- The tail wall of a drone's fuselage. The battery slides in through it, and the battery's power socket sits on it.
- Measure x from the middle and z from the floor plate's top. The deck's underside is at z = 49.
- Floor and deck, each 1.5 mm thick, have slots of 10.8 x 1.5 mm at x = ±32.
- Battery 38 x 27 mm in a cradle under the deck, whose lowest face is at z = 20.4. The strap round it is 43.6 mm wide overall.
- XT60 panel socket centred at x = 34, z = 31: body 8.2 x 15.8 mm, upright, flange inside, two M2.5 threads 21 mm apart.
- Corner posts begin at x = ±54.
- Load: plugging and unplugging by hand, before and after each job.
- Outdoors, in rain and dust. Yearly need: 300.

Flat 1 mm 5052 sheet, laser cut and painted, does the job: the only load is a hand on the plug, and the socket's flange and screws spread it. Tabs 10 mm wide at x = ±32 stand in the slots of both plates, so the wall needs no screws of its own.

The battery opening is a notch, open at the top, 45 mm wide and 30 mm deep. That leaves 0.7 mm beside the strap on each side and 1.8 mm under the cradle. The deck closes the notch above.

The socket's window is 8.6 x 16.2 mm, 0.2 mm clear all round, with 2.7 mm holes above and below it. Between window and notch 7.2 mm of sheet remains. At 106 mm wide the wall stops 1 mm short of the posts.

The model, in CadQuery:

```python
"""Rear panel."""

import cadquery as cq

PANEL_T = 1
FLOOR_TOP, PILLAR_H, BRACKET_H = 165, 25, 24
WALL_H = PILLAR_H + BRACKET_H
M25_CLEAR = 2.7
END_PANEL_W = (97, 106)
TAB_W = 10
TAB_H = 2
TAB_LEAD = 0.8
END_TABS = (-32, 32)
PANEL_H = WALL_H - 0.4  # without the tabs; it leaves 0.4 of play under the deck
BATTERY_HATCH = (45, 30)
XT60 = (8.2, 15.8, 15)
XT60_PITCH = 21
XT60_AT = (34, 196)


def panel_blank(start, end, tabs):
    """A wall panel in the flat: x along it, y from its middle height."""
    blank = cq.Workplane("XY").center((start + end) / 2, 0).rect(end - start, PANEL_H).extrude(PANEL_T)
    tab_strips = (
        cq.Workplane("XY")
        .pushPoints([(x, 0) for x in tabs])
        .rect(TAB_W, PANEL_H + 2 * TAB_H)
        .extrude(PANEL_T)
        .edges("|Z")
        .chamfer(TAB_LEAD)
    )
    return blank.union(tab_strips)


XT60_PLACE = (XT60_AT[0], XT60_AT[1] - FLOOR_TOP - PANEL_H / 2)  # on the rear panel
XT60_SCREWS = [(0, XT60_PITCH / 2), (0, -XT60_PITCH / 2)]

battery_hatch = (
    cq.Workplane("XY")
    .center(0, PANEL_H / 2)
    .rect(BATTERY_HATCH[0], 2 * BATTERY_HATCH[1])
    .extrude(PANEL_T)
    .edges("|Z")
    .fillet(2)
)
xt60_opening = (
    cq.Workplane("XY")
    .center(*XT60_PLACE)
    .rect(XT60[0] + 0.4, XT60[1] + 0.4)
    .extrude(PANEL_T)
    .edges("|Z")
    .fillet(1)
)
xt60_screw_holes = (
    cq.Workplane("XY")
    .center(*XT60_PLACE)
    .pushPoints(XT60_SCREWS)
    .circle(M25_CLEAR / 2)
    .extrude(PANEL_T)
)

result = (
    panel_blank(-END_PANEL_W[1] / 2, END_PANEL_W[1] / 2, END_TABS)
    .cut(battery_hatch)
    .cut(xt60_opening)
    .cut(xt60_screw_holes)
)
```
